A distance sleeve on the hollow mast of a coaxial drone. It sets the swashplate's height, and helps to tune how the mast bends. Datum: its lower end, z = 0.
- Inside: aluminium mast tube, Ø19.98 with a Ø15 bore, EI 385 N m².
- Below: a bulkhead hub of Ø27. An O-ring gland opens in its face, Ø22.8 at the mouth, and the sleeve must shut it.
- Above, at z = 36.9: the flat end of the swashplate's ball, Ø24 with a Ø20 bore.
- Clamp force from the mast's nut: 3.2 kN.
- Bending, shared with the mast: up to 21 N m.
- To keep the airframe off the rotors' frequencies, the sleeve's own EI must be 200 to 250 N m² over the middle 25 mm or more.
- The tilting swashplate comes within 14 mm of the axis, and the hubs of the two servo horns, beside the sleeve's lower end, within 13.5 mm.
- Outdoors, wet; 300 a year.

The stiffness band settles the middle and the gland settles the ends. A waist of Ø21.8 over a Ø20.05 bore has 3,150 mm⁴, which in aluminium is 226 N m². Carried to the end, that diameter would leave the Ø22.8 gland open. So each end keeps a 2 mm land of Ø23.8, with a 2 mm slope down to the waist. Both ends are alike, and the sleeve can't go on the wrong way round.

The waist holds 57.5 mm², so the clamp presses it with 56 MPa. Its share of the bending is 226 / 611 of 21 N m, or 7.8 N m, which adds 27 MPa either way; the sleeve never leaves compression. The clamp's highest pressure is on the narrow ring outside the gland: 3,200 N on 37 mm², or 87 MPa. I choose 7075 for its reserve in a hard landing.

It is turned from tube and faced to length, with 0.3 mm chamfers in the bore to start it on the mast. Then it is anodised all over, because bare 7075 pits in the wet.

The part in CadQuery (millimetres):

```python
"""Swash sleeve."""

import cadquery as cq

Z_MID_LOCK = 150
Z_DRUM = 323
ROTOR_OFFSET = 41.5  # from the drum's middle to each rotor plane
Z_LOWER_ROTOR = Z_DRUM - ROTOR_OFFSET
LEAD_IN = 0.3
BOARD_T = 1.6
SPACER_D = 23.8
SPACER_BORE = 20.05
WAIST_D, WAIST_LAND, WAIST_RUN = 21.8, 2, 2  # a land of full diameter at each end, and the slope from it
LINK_L = 26
Z_SWASH = Z_LOWER_ROTOR - LINK_L
BALL_W = 16
LONG_STANDOFF = 30
SHORT_STANDOFF = 18
Z_POWER_BOARD = Z_MID_LOCK + LONG_STANDOFF
Z_LOWER_WEB = Z_POWER_BOARD + BOARD_T + SHORT_STANDOFF
WEB_T = 2
PILOT_H = 2
LOWER_BAND_H = 7
LOWER_BULKHEAD_H = WEB_T + LOWER_BAND_H + PILOT_H
SWASH_SLEEVE_L = Z_SWASH - BALL_W / 2 - Z_LOWER_WEB - LOWER_BULKHEAD_H


def turned(outside, inside):
    """A turned piece from the (diameter, z) steps of its outside and its bore, both listed upward."""
    points = [(d / 2, z) for d, z in outside + inside[::-1]]
    return cq.Workplane("XZ").polyline(points).close().revolve(360, (0, 0, 0), (0, 1, 0))


def waisted_steps(length):
    end = [(SPACER_D, 0), (SPACER_D, WAIST_LAND), (WAIST_D, WAIST_LAND + WAIST_RUN)]
    return end + [(d, length - z) for d, z in end[::-1]]


def bore_steps(bore, length):
    end = [(bore + 2 * LEAD_IN, 0), (bore, LEAD_IN)]
    return end + [(d, length - z) for d, z in end[::-1]]


result = turned(waisted_steps(SWASH_SLEEVE_L), bore_steps(SPACER_BORE, SWASH_SLEEVE_L))
```
